- Joins the tube of a flail rotor to the shaft stub at each end.
- Datum: the tube's end face. The tube is 76.1 mm outside with a 5 mm wall.
- The stub is 35 mm in diameter, on the rotor's axis, and runs 10 mm into the tube.
- A fixed ring, 76 mm in bore, surrounds the space from 9 to 18 mm outside the datum. A fixed plate closes it at 18 mm. Together with this part they must keep grass and wire from the bearing.
- Speed 2,928 rpm. Torque 66 N m. Bending at the stub is about 150 N m, with belt pull and a lost pair of blades acting together.
- All parts are welded in a fixture that centres them. 400 a year.

A plain thick washer is enough: S355, laser-cut, 71 mm outside, 15 mm thick, with a 35.4 mm hole.

The diameter serves two neighbours. It overlaps the tube's end by about 2.5 mm all round, so the disc sits against the wall, and leaves a step of the same width outside for the fillet weld. It also turns inside the fixed ring with 2.5 mm of air.

The thickness comes from the bending. Held by a bead on each face, the stub sees 150 N m as a couple over 15 mm, or 10 kN a bead. A 5 mm disc would triple that. The inner bead is laid before the disc goes onto the tube.

At 15 mm the disc also reaches 6 mm into the ring, which makes a labyrinth against wire, and stops 3 mm short of the fixed plate. The hole has 0.2 mm a side, and the fixture does the centring.

The part in OpenSCAD (millimetres):

```openscad
// Rotor disc.

$fn = 192;

DISC_D = 71;
DISC_T = 15;
STUB_D = 35;

linear_extrude(DISC_T)
    difference() {
        circle(d = DISC_D);
        circle(d = STUB_D + 0.4);
    }
```
